Punch pins lie between two rollers while their tips are ground. This finger touches a pin's rear end, so that a whole batch sticks out equally. Heights are from the roller axes.
- Rollers: 22.4 mm in diameter, axes 22.5 mm apart. The finger must not touch them.
- Pins: 0.5 to 10 mm thick. The thinnest lies with its axis at 2.13 mm, the thickest at 11.66 mm.
- The shortest pin ends 18.5 mm in front of the body. On thin pins the clamp lever is in the way: 0.7 to 8.5 mm in front of the body its nose comes down to 4.7 mm when no pin is in. The pressure bearing's axle, held in the nose, then comes down to 6.1 mm and runs on to 8.25 mm behind the body's front.
- Carrier: a 3.5 mm rod with its axis at 8 mm, slotted 1.1 mm wide and 6.6 mm long from the axis down. The finger is soldered into the slot. It slides lengthwise through an arm cut to suit the finger.
- An M4 screw locks rod or finger from above.
- Grit and coolant mist.
- 600 a year.

No single face meets every pin, so the finger has two. Thin pins meet a low toe, from 2.15 to 4.3 mm high. Pins of 3 mm and over lie at least 0.09 mm above the toe and meet a step behind it that rises to 8 mm. Between 2.5 and 3 mm only square-ended pins are stopped surely.

At 2.15 mm the rollers are 0.52 mm apart. The toe's lower edge is therefore ground from 1 mm down to 0.2 mm, with 12° bevels, and clears each roller by about 0.15 mm. It still overlaps the top of a 0.5 mm pin by 0.23 mm.

The toe is 28.5 mm long. It passes under the lever and the axle to the shortest pin, while the tall part stays 1.75 mm behind the axle's end.

Behind the step a saddle, 5.5 mm long and 2 mm deep, takes the locking screw. The last 6 mm fit the rod's slot. The outline is laser-cut from spring steel strip, so the thin toe springs back from a knock.

CAD program (build123d, mm):

```python
"""Stop finger. x = 0 is the step, with the toe towards -x; y = 0 is the rod's axis, 8 mm above the roller axes, and y points up."""

from math import radians, tan
from build123d import *

ROD_START = 10
FINGER_T = 1
FINGER_H = 5.85
FINGER_LAP = 6
STEP_L, SADDLE_DEPTH = 4.5, 2  # the rod's screw bears in a saddle behind the step
TOE_L, TOE_H, FINGER_LAND, FINGER_BEVEL = 28.5, 2.15, 0.2, 12  # 0.15 clear of each roller


def finger_section(play=0):
    """Across the finger, from the rod's axis down to the ground edge."""
    shoulder = (FINGER_T - FINGER_LAND) / 2 / tan(radians(FINGER_BEVEL)) - FINGER_H
    half = [(FINGER_LAND / 2 + play, -FINGER_H - play), (FINGER_T / 2 + play, shoulder), (FINGER_T / 2 + play, 0)]
    return half + [(-x, z) for x, z in reversed(half)]


def finger_outline():
    end, toe = ROD_START + FINGER_LAP, TOE_H - FINGER_H
    with BuildSketch() as outline:
        Polygon((-TOE_L, -FINGER_H), (end, -FINGER_H), (end, 0), (0, 0), (0, toe), (-TOE_L, toe), align=None)
        with Locations(((STEP_L + ROD_START) / 2, 0)):
            RectangleRounded(ROD_START - STEP_L, 2 * SADDLE_DEPTH, FINGER_T / 2, mode=Mode.SUBTRACT)
    return outline.sketch


with BuildPart() as finger:
    extrude(finger_outline(), FINGER_T / 2, both=True)
    with BuildSketch(Plane.ZY):
        Polygon(*finger_section(), align=None)
    extrude(amount=TOE_L, both=True, mode=Mode.INTERSECT)

result = finger.part
```
